- Lower half of a motor pod on a 180 g model aircraft; it also provides one of the two rear feet.
- Datum: the motor box's tilt axis is x, through the pod's centre; y aft, z up, in mm. The floor is at z = -33, the aircraft's centre of mass at y = 20.5 and its nose foot at y = -41.5.
- Foam wing tongue: underside at z = -4.5, y = 60.5 to 92, 21 wide.
- Upper half: meets this one at z = 0, with screw bosses of about 3.6 at (±16.1, 5.9), (5, 21) and (0, 86), ending at z = -0.8, the last at -4.5.
- Tilting box: x = ±12.6, sweeping a radius of 14.7 at its rear. It turns on a 2 mm pin at x = -18.2 to -10.2 and a servo arm at x = 15.85 to 17.05 (hub 5.2, tip 3 wide, 6.5 ahead); both are held still. The servo's neck, 4.4 across, turns with the box and reaches x = 14.35.
- Wires enter from below near y = 21; the largest plug is 8.9 x 4.0.
- Hard landing: 18 N on one foot, any direction.
- 60,000 a year.

The foot decides this part. It has to stand well behind the centre of mass, so I put it at y = 58.5 to 64.5, about 40 mm aft, where its root reaches under the wing's tongue. The leg is a blade that grows from 6 by 2 mm at the floor to 20 by 3.3 mm at the root. Pushed sideways with 18 N it sees about 17 MPa at its worst height, which nylon takes. Five ribs across the floor, 1.1 mm thick, lead that push into the side walls.

The rest is a shell with 0.8 mm walls, moulded in PA6 and fed through the leg, its thickest part. Ribs in the two prongs clamp the pin and the servo arm against the upper half. Wells for the screw heads open downward, and the front three have sockets that locate the upper half's bosses.

A window of about 9.6 by 4.8 mm at its throat lets the plug through. It flares downward by 15°, which eases the lower rim but alone would leave the upper one a 75° edge, just where the wires turn aft, and they could chafe there. So both rims have a radius of 0.3 mm. The mould's halves meet at the throat, which has to stay free of flash.

The model, in build123d:

```python
"""Pod bottom."""

from functools import cache
from math import radians, tan
from build123d import *

WING_Z = 31  # chord plane above the floor
WALL, NYLON_WALL = 1.0, 0.8  # injection mouldings, and the light shells in nylon
DRAFT = 1.0
FIT = 0.1  # glue line, and room round a located piece
PLAY = 0.2  # running room between mouldings
TILT_Z = 2
POD_TOP, POD_BOTTOM = (7.4, -0.035), (-6, -0.012)  # height on the axis, and slope
POD_HALF, POD_END = 10.5, 92
PRONG_Y, PRONG_IN, PRONG_OUT, CROTCH_Y, SHOULDER_Y = -10.5, 12.9, 17.3, 16.2, 26
CHEEK_OUT, CHEEK_Y, CHEEK_Z = 19.3, 9, (-5.2, 5.8)
JAW_Y, JAW_Z = 60.5, (-4.5, 2.2)  # the shells grip a tongue of the wing
LEG = [(48.5, 68.5, 3.3), (58.5, 64.5, 2)]  # front, rear and thickness at the root and at the foot
LEG_RIB_Y, LEG_RIB_PITCH, LEG_RIBS, LEG_RIB_TOP = 49.5, 4.5, 5, -3.4  # across the floor above the leg
CHEEK_SCREW = (16.1, 5.9, -2)
POD_SCREWS = [CHEEK_SCREW, (-CHEEK_SCREW[0], *CHEEK_SCREW[1:]), (5, 21, -2), (0, 86, -5.7)]  # x, y, z of the head's seat
SPIGOT = 0.8  # the front screws' bosses enter their partners, which locates the halves
CLAMP_X, BITE = (15.9, 17), 0.05  # a rib in each cheek clamps the pivot pin or the servo's arm; its seats are smaller by the bite
PIN_D = 2
POD_WINDOW = (-8.2, 1.2, 19, 23.6)  # the wires enter the floor here, plugs and all
RIM_R = 0.3  # on both rims of the window, so that the wires don't chafe
SEAT_T = 1.2
SERVO_NECK_D = 4.4
ARM_HUB_D = 5.2
ARM_TIP_D = 3
TILT_ARM = 6.5
CLEAR_D = 1.9
COUNTERBORE_D = 3.6
BOSS_D = 3.8


def both(half):
    """The corners of an outline that is symmetric about x = 0."""
    return [*half, *[(-p[0], *p[1:]) for p in reversed(half) if p[0]]]


def outline(corners, grow=0):
    """A face through corners (x, y) or (x, y, radius), grown all round."""
    with BuildSketch() as sketch:
        Polygon(*[p[:2] for p in corners], align=None)
        for x, y, radius in (p for p in corners if len(p) > 2):
            fillet(sketch.vertices().sort_by_distance((x, y, 0))[0], radius)
    return grown(sketch.face(), grow)


def grown(face, by):
    face = Face(face.outer_wire().offset_2d(by, kind=Kind.INTERSECTION)) if by else face
    return face if face.normal_at().Z > 0 else -face


def oblong(x0, x1, y0, y1, radius=0):
    return outline([(x, y, radius) if radius else (x, y) for x, y in ((x0, y0), (x1, y0), (x1, y1), (x0, y1))])


def prism(face, z0, z1, draft=DRAFT):
    """The face at z0, drawn to z1; it narrows by the draft, or widens if that is negative."""
    solid = Solid.extrude(Pos(0, 0, z0) * face, (0, 0, z1 - z0))
    walls = [wall for wall in solid.faces() if abs(wall.normal_at().Z) < 0.5]
    return solid.draft(walls, Plane((0, 0, z0), z_dir=(0, 0, z1 - z0)), draft) if draft else solid


def post(x, y, d, z0, z1, draft=DRAFT):
    """A drafted pin or hole, d across at z0."""
    height, base = abs(z1 - z0), Plane((x, y, z0), z_dir=(0, 0, z1 - z0))
    return Solid.make_cone(d / 2, d / 2 - height * tan(radians(draft)), height, base) if draft else Solid.make_cylinder(d / 2, height, base)


def axle(d, x0, x1):
    """A round seat or boss on the x axis."""
    return Solid.make_cylinder(d / 2, abs(x1 - x0), Plane((x0, 0, 0), z_dir=(x1 - x0, 0, 0)))


def across(face, half):
    """A side view (y, z), drawn out to both sides."""
    return Solid.extrude(Plane.YZ.offset(-half) * face, (2 * half, 0, 0))


def pair(*shapes):
    return [*shapes, *(shape.mirror(Plane.YZ) for shape in shapes)]


def pod_plan(front, grow=0):
    """The pod's tail from y = front to its round end."""
    return outline(both([(POD_HALF, front), (POD_HALF, POD_END, POD_HALF - 1)]), grow)


def blade(sections):
    """An upright blade through sections (front, rear, thickness, z), rounded at its foot."""
    with BuildPart() as leg:
        for front, rear, thick, z in sections:
            with BuildSketch(Plane.XY.offset(z)):
                with Locations((0, (front + rear) / 2)):
                    SlotOverall(rear - front, thick, rotation=90)
        loft()
        fillet(leg.faces().sort_by(Axis.Z)[0].edges(), sections[-1][2] / 4)
    return leg.part


def upper_edges(solid, side):
    """The edges where a half shell's side walls meet its crown."""
    walls = [face for face in solid.faces() if abs(face.normal_at().Z) < 0.05]
    crown = [face for face in solid.faces() if face.normal_at().Z * side > 0.05]
    return [edge for face in crown for edge in face.edges() if any(edge.is_same(other) for wall in walls for other in wall.edges())]


def crowned(plan, view, side, radius):
    """Half a body: the plan drawn up (side 1) or down (-1) to the side view, with a rounded edge."""
    solid = (prism(plan, 0, 10 * side) & across(view, 25)).solid()
    return solid.fillet(radius, upper_edges(solid, side)) if radius > 0 else solid


def pod_z(line, y):
    return line[0] + line[1] * y


def pod_half(side, wall=0):
    """The outside of the upper or lower half of a pod, or with a wall the room in it."""
    front, end, (low, high) = PRONG_Y - 1, POD_END + 2, CHEEK_Z
    on = lambda line, y, *radius: (y, pod_z(line, y), *radius)
    view = outline([(front, -0.8), (front, 4), on(POD_TOP, front + 4, 2.5), on(POD_TOP, end), on(POD_BOTTOM, end), on(POD_BOTTOM, front + 6, 3)], -wall)
    cheek_view = outline([(front, -0.3), (front, 2.6), (front + 3.6, high, 2.5), (CHEEK_Y + 2, high), (CHEEK_Y + 2, low), (front + 5.8, low, 3)], -wall)
    fork = outline(both([(PRONG_IN, CROTCH_Y, 0.6), (PRONG_IN, PRONG_Y, 1.3), (PRONG_OUT, PRONG_Y, 1.3), (PRONG_OUT, CROTCH_Y + 1, 3), (POD_HALF - 3, SHOULDER_Y + 4, 1.5)]), -wall)
    cheek = grown(oblong(PRONG_IN + 0.3, CHEEK_OUT, PRONG_Y + 0.3, CHEEK_Y, 2), -wall)
    with BuildPart() as half:
        add(crowned(fork, view, side, NYLON_WALL - wall))
        add(crowned(pod_plan(CROTCH_Y + 1.5, -wall), view, side, 2.6 - wall))
        add(pair(crowned(cheek, cheek_view, side, 1.5 - wall)))
    return half.part


def pivot_seats():
    """Through the prongs' inner walls: the pin's seat, and room round the servo's neck, which lands there in a knock."""
    return [axle(PIN_D - BITE, -PRONG_IN + 1, -CLAMP_X[1] - 0.5), axle(SERVO_NECK_D + 0.3, PRONG_IN - 1, PRONG_IN + 1.5)]


def pod_shell(side):
    """What both shells have: walls, the ribs that clamp the pin and the whole of the servo's arm, and the jaw."""
    with BuildPart() as shell:
        add(pod_half(side))
        rib = prism(oblong(*CLAMP_X, PRONG_Y, CHEEK_SCREW[1]), side * 8, -side, 0.5)
        add(pod_half(side, NYLON_WALL).cut(*pair(rib)), mode=Mode.SUBTRACT)
        add(pivot_seats(), mode=Mode.SUBTRACT)
        with BuildSketch(Plane.YZ.offset(CLAMP_X[0] - 0.5)):
            Circle((ARM_HUB_D - BITE) / 2)
            with Locations((-TILT_ARM / 2 - PLAY, 0)):
                SlotCenterToCenter(TILT_ARM + PLAY, ARM_TIP_D - BITE)
        extrude(amount=CLAMP_X[1] - CLAMP_X[0] + 0.7, mode=Mode.SUBTRACT)
        add(across(outline([(JAW_Y - 0.3, 0), (JAW_Y, JAW_Z[1]), (POD_END + 5, JAW_Z[1]), (POD_END + 5, JAW_Z[0]), (JAW_Y, JAW_Z[0])]), 15), mode=Mode.SUBTRACT)
    return shell.part


def wire_window(corners, z):
    """A way for wires through a floor at z; it flares downward, and its rims are rounded once it is cut."""
    return prism(oblong(*corners, 0.5), z + FIT, z - 2, -15)


def window_rims(part, corners):
    """The upper and lower edges of a wire window, without the lines down its corners."""
    x0, x1, y0, y1 = corners
    near = lambda at: x0 - 0.5 < at.X < x1 + 0.5 and y0 - 0.5 < at.Y < y1 + 0.5
    return [edge for edge in part.edges() if near(edge.center()) and abs(edge.tangent_at(0.5).Z) < 0.5]


def screw_well(x, y, seat, outside, socket):
    """A lower shell's boss, and its holes: a well for the head, and a socket for the upper shell's boss."""
    top = seat + SEAT_T
    holes = [post(x, y, COUNTERBORE_D, seat, outside - 1, -DRAFT), post(x, y, CLEAR_D, seat, top + 1, -DRAFT)]
    return post(x, y, COUNTERBORE_D + 2, outside + WALL / 2, top + socket), holes + ([post(x, y, BOSS_D - FIT, top, top + 2, -12)] if socket else [])


@cache
def make_pod_bottom():
    with BuildPart() as bottom:
        add(pod_shell(-1))
        add(blade([(*LEG[0], pod_z(POD_BOTTOM, LEG[0][0]) + 0.3), (*LEG[1], -WING_Z - TILT_Z)]))
        add(wire_window(POD_WINDOW, pod_z(POD_BOTTOM, POD_WINDOW[2]) + NYLON_WALL), mode=Mode.SUBTRACT)
        fillet(window_rims(bottom, POD_WINDOW), RIM_R)
        for y in (LEG_RIB_Y + k * LEG_RIB_PITCH for k in range(LEG_RIBS)):
            add(prism(oblong(-POD_HALF, POD_HALF, y - 0.55, y + 0.55), LEG_RIB_TOP if y < JAW_Y else JAW_Z[0], -8, -0.5) & pod_half(-1, WALL / 2))
        for x, y, seat in POD_SCREWS:
            boss, holes = screw_well(x, y, seat, pod_z(POD_BOTTOM, y), 0 if y > JAW_Y else SPIGOT)
            add(boss if y > CHEEK_Y else boss & pod_half(-1))
            add(holes, mode=Mode.SUBTRACT)
    return bottom.part


result = make_pod_bottom()
```
